The door of a benchtop vacuum oven is a sheet-metal pan with a floating glass pane. A cover on its rear rim hides the pane's mounts. Datum: door's middle on the rim's rear face; x to the right seen from the front.

- Rim: 556 x 495 mm outside, 17 mm wide, with M3 nuts at (±160, ±236.5) and (±267, ±130).
- Mount nuts at (±233, ±198). The mounts come within 1.2 mm of the rim's plane.
- The cabinet's gasket, 446 x 376 mm outside, reaches 7.7 mm into the door.
- Door axis: upright at x 264, 26 mm in front of the rim's plane. It turns 220°.
- A latch keeper, 18 mm in diameter, enters 22 mm deep at (-257, 13).
- Rubber buffers on the cabinet have their crests at x 278, 0.7 mm behind the rim.
- The cabinet's face is 8 mm behind the rim.
- Wiped with alcohol; 1,200 a year.

Nothing loads this cover, so it is a flat frame of 1 mm DC01, laser cut and powder coated. Flat sheet also stays clear of the mounts, which come within 1.2 mm.

The outline is 548 x 487 mm, 4 mm inside the door's edge all round. At the hinge side some inset is needed: the buffers leave 0.7 mm behind the rim, less than the sheet's thickness.

The opening is 463 x 393 mm, and its hinge side decides the size. As the door turns, that edge runs on a radius of √(32.5² + 27²) = 42.3 mm about the axis. The gasket's nearest tip lies √(41² + 18.3²) = 44.9 mm away, so they pass with 2.6 mm between them. An opening 4 mm tighter on that side would rub. Corners of R49 keep the mount nuts covered.

A 24 mm hole gives the keeper 3 mm all round; the door's arc shifts it by less than 1 mm. Eight 3.4 mm holes take M3 screws.

The model, in CadQuery:

```python
"""Door liner. Origin: the door's middle on the liner's rear face, 1 mm behind the rim's plane.
x runs to the right seen from the front, y up and z toward the front, so the face at z = 1 lies on the rim."""

import cadquery as cq

CLEAR = {2: 2.4, 3: 3.4, 4: 4.5, 5: 5.5, 6: 6.6, 8: 9}
SHELL_T = 1
MID_X, MID_Z = 437, 276  # axis of chamber, door and window
ROOM_W = 415
ROOM_H = 345
ROOM_R = 25
LIP_W = 11
GASKET_W = LIP_W + 3
DOOR_W = 556
DOOR_H = 495
LINER_SCREW_IN = 11
LINER_SCREWS = [p for a in (-1, 1) for b in (-1, 1) for p in ((a * 160, b * (DOOR_H / 2 - LINER_SCREW_IN)), (a * (DOOR_W / 2 - LINER_SCREW_IN), b * 130))]
LATCH_X = 180
PIVOT_Z = 280
HOOK_H = 10
ROLLER_D = 8
KEEPER_D = 18
KEEPER_PASS = KEEPER_D + 6  # where the keeper enters the door
ROLLER_RISE = (HOOK_H + ROLLER_D) / 2
KEEPER_Z = PIVOT_Z + ROLLER_RISE

inset, room = 4, GASKET_W + 10  # the opening swings clear of the gasket
opening = (
    cq.Workplane("XY")
    .rect(ROOM_W + 2 * room, ROOM_H + 2 * room)
    .extrude(SHELL_T)
    .edges("|Z")
    .fillet(ROOM_R + room)
)
liner = (
    cq.Workplane("XY")
    .rect(DOOR_W - 2 * inset, DOOR_H - 2 * inset)
    .extrude(SHELL_T)
    .edges("|Z")
    .fillet(3)
    .cut(opening)
    .faces(">Z")
    .workplane(origin=(0, 0, 0))
    .pushPoints([(LATCH_X - MID_X, KEEPER_Z - MID_Z)])
    .hole(KEEPER_PASS)
    .faces(">Z")
    .workplane(origin=(0, 0, 0))
    .pushPoints(LINER_SCREWS)
    .hole(CLEAR[3])
)

result = liner
```
